On the roof of a firefighting robot, a fixed pipe flange of 220 mm stands in a 226 mm hole. Its underside is 2 mm above the roof and its top 24 mm. The open gap lets water and embers into the engine room.

- Close the gap as far as possible without touching the flange, which moves a little against the roof.
- It goes on after the roof, and before the monitor is bolted to the flange.
- Six M5 nuts are pressed into the roof from below, on a 260 mm circle round the flange's axis.
- It must come off with hand tools.
- Quantity: 40 a year.

Nothing is on the flange yet when this piece goes on, so it can be a closed ring that drops over the top. That avoids a split and its two joints. The price is that the monitor later holds it captive: the six screws come out with a hex key, but the monitor must be unbolted and lifted off before the ring comes away.

The bore is 222, which leaves 1 mm all round the flange. Some water can still seep through that slit, but embers wider than 1 mm stay out while the flange stands in the middle. When it moves to one side, the slit on the other opens, to just under 2 mm at worst. The ring is 3.04 mm thick. The outside is 284. That puts the six 5.5 holes 12 mm from the outer edge and 19 mm from the bore, and a 9.5 mm screw head sits fully on the ring.

Mild steel is enough for a cover without load. It is laser-cut flat and powder-coated; turning it from plate would waste the middle and gain nothing.

The part in FreeCAD (millimetres):

```python
"""Deck collar."""

import math

import FreeCAD as App
import Part
from FreeCAD import Vector

T_SHELL = 3.04
CLEAR = {3: 3.4, 4: 4.5, 5: 5.5, 6: 6.6, 8: 9, 10: 11, 12: 13.5, 16: 17.5}


def ring(r, count, start=0):
    angles = [math.radians(start + 360 * k / count) for k in range(count)]
    return [Vector(r * math.cos(a), r * math.sin(a), 0) for a in angles]


def drill(shape, points, d, z, depth=24, above=1):
    holes = [
        Part.makeCylinder(d / 2, depth + above, p + Vector(0, 0, z - depth))
        for p in points
    ]
    return shape.cut(holes)


def make_ring(bore, outside, width):
    """A flat ring, standing on z = 0."""
    return Part.makeCylinder(outside / 2, width).cut(Part.makeCylinder(bore / 2, width))


COLLAR_SCREWS = ring(130, 6)


def make_deck_collar():
    collar = make_ring(222, 284, T_SHELL)
    return drill(collar, COLLAR_SCREWS, CLEAR[5], T_SHELL)


result = make_deck_collar()
Part.show(result)
```
